In a three-way valve on a plasma cleaner this ball joins the chamber's port to a gas port, to a vent port, or to neither. Datum: the ball's centre, with the stem above it.

- Chamber port: straight below, 4 bore, always open to the ball.
- Gas and vent ports: opposite each other on a level axis, each behind a PTFE seat. The seats are cut for a 10 mm ball with 0.03 of preload, and touch it from 4.5 to 7.9 diameter.
- Stem: turns 90° either way from shut. Its tongue is 1.9 wide, ends 3.4 above the centre, and lies along the port axis when shut.
- Passage: at least 2.5 clear all the way.
- Torque about 0.3 N m; 1 bar across a seat.
- Dry air, argon, nitrogen or oxygen, no grease.
- 300 a year.

With one port below and two at the sides, an L passage does the whole job: up from below, out at one side. Shut, the side hole faces neither seat.

The ball is turned from 316 bar, slotted, cross drilled and polished. 316 stands dry oxygen, and a polished surface spares the PTFE, which runs without grease.

The side hole is 3.0, well inside the seat's 4.5 opening. The hole from below is 3.2 and ends 1.8 above the centre, so the two meet in full.

The slot for the stem is 2.0 wide, 0.1 more than the tongue, and its floor is 3.2 above the centre. That leaves 1.4 of metal over the passage and 0.2 under the tongue, so the ball can settle between its seats. When shut, the slot's ends cross the seats' outer edge, but 0.95 of sealing width stays whole inside them.

The part in build123d (millimetres):

```python
"""Valve ball, drawn shut. An L passage from below to -y; the seats lie on the x axis."""

from build123d import *

X, Y, Z = (1, 0, 0), (0, 1, 0), (0, 0, 1)
NX, NY, NZ = (-1, 0, 0), (0, -1, 0), (0, 0, -1)
STANDING = (Align.CENTER, Align.CENTER, Align.MIN)
BALL_D, BALL_BORE, BALL_SIDE_BORE, BALL_BORE_END, BALL_SLOT, BALL_SLOT_Z = 10, 3.2, 3, 1.8, 2, 3.2


def place(point, way=Z, across=None):
    """Puts a piece's origin at point, its z along way and its x along across."""
    return Location(Plane(origin=point, z_dir=way, x_dir=across or (Y if way in (X, NX) else X)))


def drill(points, way, d, depth):
    with Locations(*[place(p, way) for p in points]):
        Cylinder(d / 2, depth, align=STANDING, mode=Mode.SUBTRACT)


def block(xs, ys, zs, mode=Mode.ADD):
    with Locations(tuple(sum(s) / 2 for s in (xs, ys, zs))):
        Box(*(abs(s[1] - s[0]) for s in (xs, ys, zs)), mode=mode)


with BuildPart() as ball:
    Sphere(BALL_D / 2)
    drill([(0, 0, BALL_BORE_END)], NZ, BALL_BORE, BALL_D)
    drill([(0, 0, 0)], NY, BALL_SIDE_BORE, BALL_D)
    block((-BALL_D, BALL_D), (-BALL_SLOT / 2, BALL_SLOT / 2), (BALL_SLOT_Z, BALL_D), Mode.SUBTRACT)

result = ball.part
```
